We need the toothed wheel that drives a rubber track. Lengths count outward from the hull.

The belt is 8 mm thick, with cords at mid-thickness and inner lugs every 41.2 mm. The lugs are 14 mm high, 18 mm thick at the root, 10 at the tip, and 66 mm wide, centred at 85 mm. The belt should run at 5 m/s or more at 500 rpm. Peak torque is 300 N m.

The shaft's flange is 96 mm in diameter with its face at 112 mm. It has a 40 mm pilot, 10 mm long, and six M10 threads on a 72 mm circle. Inboard of it, a 92 mm bearing housing must stay clear. A guide ring joins at 50 mm with a 116 mm spigot, 3 mm long, and four M8 bolts on a 140 mm circle.

Mud and grit get in everywhere. Quantity: ten a year.

Sixteen lugs a turn put the cords on a 210 mm circle: 5.5 m/s at 500 rpm and 2.9 kN of pull at 300 N m. The belt's inner face then rides on a 202 mm drum.

The pockets are 70 mm long for the 66 mm lugs and 21 mm deep, which leaves 7 mm under each lug for dirt. A 14 mm hole at the outer end of every pocket lets the lug push mud out. If one lug took the whole pull, its face of 66 × 14 mm would press with 3 MPa. Acetal stands that, runs quietly on rubber and doesn't rust.

Plastic creeps under screw heads. So the six hub holes are 16 mm wide, for steel sleeves that take the clamping. M10 heads, 16 to 17.5 mm wide, would hardly overlap these holes, so a 5 mm plate, 115 mm across, goes under them and keeps the wheel on its shaft.

A 104 mm hollow clears housing and flange, so the pockets reach back over the housing. The ring's bolts pass between pockets. I turn the body from both sides, then mill pockets and holes; no mould is needed for ten a year.

The model, in FreeCAD:

```python
"""Sprocket. Hub and lug pockets in one piece; the lugs press mud out through a hole at the outer end of each pocket."""

import math
import FreeCAD as App
import Part
from FreeCAD import Vector

CLEAR = {3: 3.4, 4: 4.5, 5: 5.5, 6: 6.6, 8: 9.0, 10: 11.0, 12: 13.5}
SPROCKET_D = 202
SPROCKET_TEETH = 16
SPROCKET_DRUM = 120
SPROCKET_TO = 145
SPROCKET_HOLLOW = 104
SPROCKET_SPLIT = 50
RING_SPIGOT_D = 116
RING_SPIGOT_L = 3
RING_PCD = 140
RING_SINK_D = 18
RING_BOLT_SINK = 39
SLEEVE_D = 16  # the hub screws clamp through steel sleeves
GAP_FLANK, GAP_ANGLE, GAP_ROOT_R, GAP_DEPTH, MUD_HOLE_D, MUD_PCD = 17, 15, 8.5, 21, 14, 176
HUB_PCD = 72
SHAFT_FACE = 112
PILOT_D = 40
UP = Vector(0, 0, 1)


def ring(pcd, count, start=0):
    turns = [math.radians(start + 360 * k / count) for k in range(count)]
    return [(pcd / 2 * math.cos(a), pcd / 2 * math.sin(a)) for a in turns]


def turned(points):
    """Revolves a half section, given as (diameter, z), about the z axis."""
    section = [Vector(d / 2, 0, z) for d, z in points]
    return Part.Face(Part.makePolygon(section + section[:1])).revolve(Vector(0, 0, 0), UP, 360)


def holes(shape, top, points, d, depth):
    return shape.cut([Part.makeCylinder(d / 2, depth, Vector(x, y, top - depth)) for x, y in points])


def tooth_gap():
    r = SPROCKET_D / 2
    a = math.radians(GAP_ANGLE)
    x = r - GAP_DEPTH + GAP_ROOT_R
    upper = Vector(x - GAP_ROOT_R * math.sin(a), GAP_ROOT_R * math.cos(a), 0)
    lower = Vector(upper.x, -upper.y, 0)
    upper_end = upper + Vector(math.cos(a), math.sin(a), 0) * GAP_FLANK
    lower_end = Vector(upper_end.x, -upper_end.y, 0)
    root = Part.Arc(upper, Vector(x - GAP_ROOT_R, 0, 0), lower)
    flanks = [Part.LineSegment(lower, lower_end), Part.LineSegment(lower_end, upper_end),
              Part.LineSegment(upper_end, upper)]
    return Part.Face(Part.Wire([e.toShape() for e in [root, *flanks]]))


RING_BOLTS, MUD_HOLES = ring(RING_PCD, 4, 180 / SPROCKET_TEETH), ring(MUD_PCD, SPROCKET_TEETH)

recess, c, gap = SPROCKET_SPLIT + RING_SPIGOT_L + 0.5, 1, tooth_gap()
sprocket = turned([(RING_SPIGOT_D, SPROCKET_SPLIT), (SPROCKET_D, SPROCKET_SPLIT), (SPROCKET_D, SPROCKET_TO - 3), (SPROCKET_D - 6, SPROCKET_TO),
                   (PILOT_D, SPROCKET_TO), (PILOT_D, SHAFT_FACE + c), (PILOT_D + 2 * c, SHAFT_FACE), (SPROCKET_HOLLOW, SHAFT_FACE),
                   (SPROCKET_HOLLOW, recess), (RING_SPIGOT_D, recess)])
gap.translate(UP * SPROCKET_SPLIT)
pocket = gap.extrude(UP * (SPROCKET_DRUM - SPROCKET_SPLIT))
sprocket = sprocket.cut([pocket.rotated(Vector(0, 0, 0), UP, 360 * k / SPROCKET_TEETH) for k in range(SPROCKET_TEETH)])
sprocket = holes(sprocket, SPROCKET_TO, MUD_HOLES, MUD_HOLE_D, SPROCKET_TO - SPROCKET_DRUM)
sprocket = holes(sprocket, SPROCKET_TO, ring(HUB_PCD, 6), SLEEVE_D, SPROCKET_TO - SHAFT_FACE)
sprocket = holes(sprocket, SPROCKET_TO, RING_BOLTS, CLEAR[8], SPROCKET_TO - SPROCKET_SPLIT)
sprocket = holes(sprocket, SPROCKET_TO, RING_BOLTS, RING_SINK_D, RING_BOLT_SINK)

result = sprocket.removeSplitter()
Part.show(result)
```
